A control switch has contact decks at a 15 mm pitch. In each, this part turns with the shaft and carries a live copper bridge. Depths are from the deck's front face.

- Shaft: 8 mm square, earthed.
- The deck bears this part in a collar with a 20.3 bore, from 1.2 to 10.2. The next deck's collar starts at 16.2.
- Between the collars lie the bridge, 1.5 thick, and a loose spacer with an 18.5 bore. The bridge's hole is an octagon, 16.7 across flats, and it must be able to sit in any 45° step. Flats of the octagon face the shaft's corners.
- The parts follow one another along the shaft without gaps. At each joint the surface path from bridge to shaft must be at least 5.5 mm, at 125 V DC.
- One in five carries no bridge and turns in a steel plate with a 20.3 bore.

Yearly need: 3,000.

This part insulates, bears and drives at once, and 3,000 a year are needed: a case for one mould and pressed bakelite.

It has three steps. A 20 mm journal, 8.5 long, runs in the collar with 0.3 play. Then an octagonal key, 16.4 across flats and 6.5 long, spans the 6 mm between collars, so bridge and spacer can't slip off it. The octagon allows the 45° steps.

Butted end to end, the rotors would leave a straight crack from the bridge to the earthed shaft. So a spigot, 15 across and 4 long, nests in a socket in the next rotor's journal, 15.3 across and 4.3 deep. The path round that joint is 0.6 across the shoulder, 4 along the spigot and 1.5 across its end, 6.1 mm in all.

The mould parts at the key's shoulder. The 8.2 mm square bore is closest to the shaft there and opens slightly both ways.

The part in CadQuery (millimetres):

```python
"""Rotor. A socket in its journal takes the spigot of the rotor before it.

z = 0 is the journal's front end, 1.4 behind the deck's front face; z runs to the rear.
"""

from math import cos, radians, sin, tan
import cadquery as cq

DRAFT = 0.6
SLOPE = tan(radians(DRAFT))
DECK = 15
SQUARE = 8
SQUARE_TURN = 45
SQUARE_PLAY = 0.2
ROTOR = 20
ROTOR_KEY = 16.4
ROTOR_PLAY = 0.3
ROTOR_SPIGOT = (15, 4)
KEY_LENGTH = 6.5


def rotor_key():
    """The corners of the octagon, which has flats across x and y."""
    radius = ROTOR_KEY / 2 / cos(radians(22.5))
    angles = [radians(22.5 + 45 * i) for i in range(8)]
    return [(radius * cos(a), radius * sin(a)) for a in angles]


def rotor(journal, spigot, square):
    """A journal, a key for the bridge and a spigot, of these lengths; the bore is closest to the shaft at the key's shoulder."""
    top = journal + KEY_LENGTH + spigot
    body = cq.Workplane("XY").circle(ROTOR / 2 - journal * SLOPE).extrude(journal, taper=-DRAFT)
    key = (
        cq.Workplane("XY", origin=(0, 0, journal))
        .polyline(rotor_key())
        .close()
        .extrude(KEY_LENGTH, taper=DRAFT)
    )
    pin = (
        cq.Workplane("XY", origin=(0, 0, journal + KEY_LENGTH))
        .circle(ROTOR_SPIGOT[0] / 2)
        .extrude(spigot, taper=DRAFT)
    )
    body = body.union(key).union(pin)

    wide_low = square + 2 * journal * SLOPE
    wide_high = square + 2 * (top - journal) * SLOPE
    lower_bore = (
        cq.Workplane("XY")
        .transformed(rotate=(0, 0, SQUARE_TURN))
        .rect(wide_low, wide_low)
        .workplane(offset=journal)
        .rect(square, square)
        .loft(ruled=True)
    )
    upper_bore = (
        cq.Workplane("XY", origin=(0, 0, journal))
        .transformed(rotate=(0, 0, SQUARE_TURN))
        .rect(square, square)
        .workplane(offset=top - journal)
        .rect(wide_high, wide_high)
        .loft(ruled=True)
    )
    return body.cut(lower_bore).cut(upper_bore)


across, depth = [size + ROTOR_PLAY for size in ROTOR_SPIGOT]
socket = cq.Workplane("XY").circle(across / 2 + depth * SLOPE).extrude(depth, taper=DRAFT)

result = rotor(DECK - KEY_LENGTH, ROTOR_SPIGOT[1], SQUARE + SQUARE_PLAY).cut(socket)
```
